- Moving seal and pointer of a 25 µL glass syringe; the dose is read at its front face, which is the datum.
- Bore: 0.84 ±0.003 mm, wet with water, ethanol, acetone or hexane.
- It is carried by a steel stub on a 0.7 mm wire: a head 0.55 mm across and 0.7 mm long, then a 0.4 mm neck, 1.9 mm long, back to the wire's shoulder.
- Must hold 6 bar and slide with under 1 N, yet stay put with at least 0.33 N of drag.
- Drawing pulls it back with up to 0.7 N.
- At the end of its stroke it lands on a flat stop with a 0.2 mm hole, with up to 20 N.
- Quantity: 20,000 a year.

PTFE stands every solvent listed and slides on wet glass at a friction of about 0.08. I turn it as a closed cap, so there is no leak path along the wire.

Drag has a floor and a ceiling, so only one narrow lip touches the glass. At 0.86 mm it is squeezed by 0.02 mm and bears on a band about 0.117 mm wide. At PTFE's flow stress of 18 MPa that gives 0.44 N, between the two limits; a test must confirm it. The rest of the body is 0.8 mm and runs clear.

The lip lies within 0.25 mm of the face. The floor is 0.4 mm thick, so the lip is backed by solid PTFE and not by a thin skirt over steel. The flat face reads cleanly and meets the stop squarely, though 20 N will set it slightly.

Overall it is 3 mm long, down to the wire's shoulder. The skirt is swaged into the neck, and the head's 0.11 mm² ledge can then pull it back with about 2 N.

The model, in CadQuery:

```python
"""Plunger seal."""

import cadquery as cq

BORE_D = 0.84  # sized on a mandrel to +-0.003, which is 0.7% of volume; sweeps 24.9 uL over the scale
SEAL_L = 3
SEAL_D, SEAL_FLOOR = 0.8, 0.4
LIP_D, LIP_LAND, LIP_FLANK = BORE_D + 0.02, 0.05, 0.1  # the only place that touches the glass
STUB_L = SEAL_L - SEAL_FLOOR
HEAD_D = 0.55
HEAD_L = 0.7
NECK_D = 0.4

seal = (
    cq.Workplane("XZ")
    .polyline([
        (0, 0),
        (SEAL_D / 2, 0),
        (LIP_D / 2, -LIP_FLANK),
        (LIP_D / 2, -LIP_LAND - LIP_FLANK),
        (SEAL_D / 2, -LIP_LAND - 2 * LIP_FLANK),
        (SEAL_D / 2, -SEAL_L),
        (0, -SEAL_L),
    ])
    .close()
    .revolve(360, (0, 0), (0, 1))
)

socket = cq.Workplane("XY", origin=(0, 0, -SEAL_FLOOR))
head = socket.circle(HEAD_D / 2).extrude(-HEAD_L)
neck = socket.circle(NECK_D / 2).extrude(-STUB_L)

result = seal.cut(head).cut(neck)
```
